Please design the brick at the tail of a small toy rover, to which the next vehicle is coupled. It is one layer of a stack on 8 mm studs: 2 by 2 studs, 9.6 mm high, with plates above and below.

From the centre of its underside, the coupling's centre lies 16.4 mm to the rear and 5.8 mm up. The mating connector has two sprung jaws, shaped for the brick system's 10.2 mm ball, with a 7.5 mm opening for whatever supports it. The connector swings, leans and twists without end about the support. Its seats can bridge a gap of 4 mm in the ball's surface.

A child pulling the connector off may load the ball with 50 N, in any direction across the support. Quantity: 60,000 a year.

The pull governs. From the ball's centre to the brick's face is 8.5 mm, so 50 N bends the neck with 425 N mm.

A plain 4.4 mm neck would reach 51 MPa at its root, beyond ABS. I keep 4.4 mm at the ball, where the opening needs it slim, and deepen the neck to 6.6 mm at the brick's face. Pulled upward, it sees 23 MPa there; pulled sideways, 34 MPa. Inside the brick, a 1.0 mm rib carries the moment on to the central tube and the roof.

A solid 10.2 mm ball would sink as it cools, so it is cored from above and below by 3.2 mm holes, with a 1.6 mm web between them. The holes are small enough for the jaws to bridge.

Injection moulded, with the parting raised to the middle of neck and ball, it needs no slides. The brick's outside narrows upward at 0.6°. Under the neck, where the lower mould half forms the rear face, that would catch the half by up to 0.06 mm. So the strip under the neck leans 0.6° the other way: flush at the brick's foot, and 0.06 mm further out than the foot at the neck's middle, which is still 0.04 mm inside the 8 mm grid. The strip widens from 4.8 mm at the neck's middle to 5.8 mm at the foot, so that the mould halves close on slopes of 5° and don't rub.

The part in CadQuery (millimetres):

```python
"""Ball brick. A 2 x 2 brick with the brick system's ball on its tail."""

import math
import cadquery as cq

PITCH = 8.0
SIDE_PLAY = 0.1
PLATE_H = 3.2
BRICK_H = 9.6
STUD_D = 4.88
STUD_H = 1.7
WALL = 1.48
ROOF = 1.1
GRIP = 0.02  # how far a stud, pin or rod presses into a stiff seat, a side; brick moulds hold these faces to 0.01
SOCKET_D = STUD_D - 2 * GRIP
SOCKET_H = PLATE_H - ROOF
TUBE_D = 6.8
BRICK_TUBE_D = 7.3
TUBE_WAIST = PITCH * math.sqrt(2) - SOCKET_D  # across the shallow flutes in which four studs bear on it
TUBE_FLUTE_R = 4.0
TUBE_BORE_D = 4.85  # grips one stud
POST_D = PITCH - SOCKET_D
POST_BORE_D = 1.3
PIN_HOLE_Z = 5.8
BALL_D = 10.2
DRAFT = 0.6
CORE_DRAFT = 1.0
EDGE_R = 0.15
CORNER_R = 0.6  # between the walls of a hollow
ROOF_R = 0.35  # between them and its roof
LEAD_IN = 0.3
TILE_GROOVE = 0.3
ROOT = WALL / 2  # how far a pin, neck or knuckle is rooted in the wall that carries it
BALL_REACH = 16.4  # from the brick's middle to the ball's
BALL_NECK_D = 4.4
BALL_ROOT_H = 7.0
BALL_RIB_T = 1.0
BALL_STRIP_W = (5.8, 4.8)  # of the strip under the neck: at the brick's foot, at the neck's middle
BALL_CORE_D = 3.2  # well inside the seats of the jaws
BALL_WEB = 1.6
SIDES = (-1, 1)


def span(studs):
    return studs * PITCH - 2 * SIDE_PLAY


SIDE = span(2) / 2


def lean(height, draft=DRAFT):
    return height * math.tan(math.radians(draft))


def block(along, across, height=PLATE_H, studs=True, groove=False):
    """The outside of a plate, brick or tile. The groove lets a fingernail under a tile."""
    foot = TILE_GROOVE if groove else 0
    body = (
        cq.Workplane("XY", origin=(0, 0, foot))
        .rect(span(along), span(across))
        .extrude(height - foot, taper=DRAFT)
        .edges("not <Z")
        .fillet(EDGE_R)
    )
    if groove:
        body = body.union(
            cq.Workplane("XY").box(
                span(along) - 2 * foot, span(across) - 2 * foot, foot, centered=(True, True, False)
            )
        )
    if studs:
        knobs = (
            cq.Workplane("XY", origin=(0, 0, height))
            .rarray(PITCH, PITCH, along, across)
            .circle(STUD_D / 2)
            .extrude(STUD_H)
            .edges(">Z")
            .fillet(LEAD_IN)
        )
        body = body.union(knobs)
    return body


def stud_room(along, across, height=PLATE_H, post=True):
    """The hollow under a piece. Its walls, tubes and posts grip without draft as high as a stud reaches"""
    rise = height - PLATE_H
    tube_r = (BRICK_TUBE_D if rise else TUBE_D) / 2
    plan = cq.Sketch().rect(span(along) - 2 * WALL, span(across) - 2 * WALL).vertices().fillet(CORNER_R)
    room = cq.Workplane("XY").placeSketch(plan).extrude(SOCKET_H)
    if rise:
        room = room.union(
            cq.Workplane("XY", origin=(0, 0, SOCKET_H)).placeSketch(plan).extrude(rise, taper=CORE_DRAFT)
        )
    if min(along, across) > 1:
        flutes = (
            cq.Workplane("XY")
            .polarArray(TUBE_WAIST / 2 + TUBE_FLUTE_R, 45, 360, 4)
            .circle(TUBE_FLUTE_R)
            .extrude(SOCKET_H)
        )
        tube = (
            cq.Workplane("XY")
            .circle(tube_r)
            .extrude(SOCKET_H)
            .cut(flutes)
            .edges("|Z")
            .filter(lambda corner: abs(corner.Center().y) > GRIP)
            .fillet(CORNER_R)
            .cut(cq.Workplane("XY").circle(TUBE_BORE_D / 2).extrude(SOCKET_H))
        )
        if rise:
            top = cq.Vector(0, 0, SOCKET_H)
            outer = cq.Solid.makeCone(tube_r, tube_r + lean(rise), rise, pnt=top)
            bore = cq.Solid.makeCone(TUBE_BORE_D / 2, TUBE_BORE_D / 2 - lean(rise), rise, pnt=top)
            tube = tube.union(cq.Workplane(obj=outer).cut(cq.Workplane(obj=bore)))
        room = room.cut(
            cq.Workplane("XY")
            .rarray(PITCH, PITCH, along - 1, across - 1)
            .eachpoint(lambda loc: tube.val().moved(loc))
        )
    elif max(along, across) > 1 and post:
        room = room.cut(cq.Workplane("XY").circle(POST_D / 2).circle(POST_BORE_D / 2).extrude(SOCKET_H))
    return room.faces(">Z").edges().fillet(ROOF_R)


def neck_strip():
    """The rear face under the neck. The lower mould half forms it, so it leans outward as it rises; the halves close on its sloping sides."""
    foot_w, top_w = BALL_STRIP_W
    front = (
        cq.Workplane("YZ")
        .polyline([(-foot_w / 2, 0), (foot_w / 2, 0), (top_w / 2, PIN_HOLE_Z), (-top_w / 2, PIN_HOLE_Z)])
        .close()
        .extrude(2 * PITCH)
    )
    return (
        cq.Workplane("XZ")
        .polyline([(SIDE - ROOT, 0), (SIDE, 0), (SIDE + lean(PIN_HOLE_Z), PIN_HOLE_Z), (SIDE - ROOT, PIN_HOLE_Z)])
        .close()
        .extrude(foot_w, both=True)
        .intersect(front)
    )


# the neck deepens toward the brick
neck = (
    cq.Workplane("YZ", origin=(SIDE - ROOT, 0, PIN_HOLE_Z))
    .ellipse(BALL_NECK_D / 2, BALL_ROOT_H / 2)
    .workplane(offset=BALL_REACH - BALL_D / 2 + ROOT - (SIDE - ROOT))
    .ellipse(BALL_NECK_D / 2, BALL_NECK_D / 2)
    .loft(ruled=True)
)

ball = cq.Workplane("XY", origin=(BALL_REACH, 0, PIN_HOLE_Z)).sphere(BALL_D / 2)
for way in SIDES:  # the ball is cored from above and below
    pole = cq.Plane(
        origin=(BALL_REACH, 0, PIN_HOLE_Z + way * BALL_D / 2), xDir=(1, 0, 0), normal=(0, 0, -way)
    )
    ball = ball.cut(
        cq.Workplane(pole).circle(BALL_CORE_D / 2).extrude((BALL_D - BALL_WEB) / 2, taper=CORE_DRAFT)
    )
ball = ball.edges("<Z or >Z").fillet(LEAD_IN)

# a rib carries the neck's moment on to the tube and the roof
rib_x = (BRICK_TUBE_D + TUBE_BORE_D) / 4
rib = (
    cq.Workplane("XY", origin=(rib_x, 0, SOCKET_H))
    .rect(SIDE - ROOT - rib_x, BALL_RIB_T, centered=(False, True))
    .extrude(BRICK_H - SOCKET_H - ROOF / 2, taper=-DRAFT)
)

result = (
    block(2, 2, BRICK_H)
    .union(neck_strip())
    .union(neck)
    .union(ball)
    .cut(stud_room(2, 2, BRICK_H))
    .union(rib)
)
```
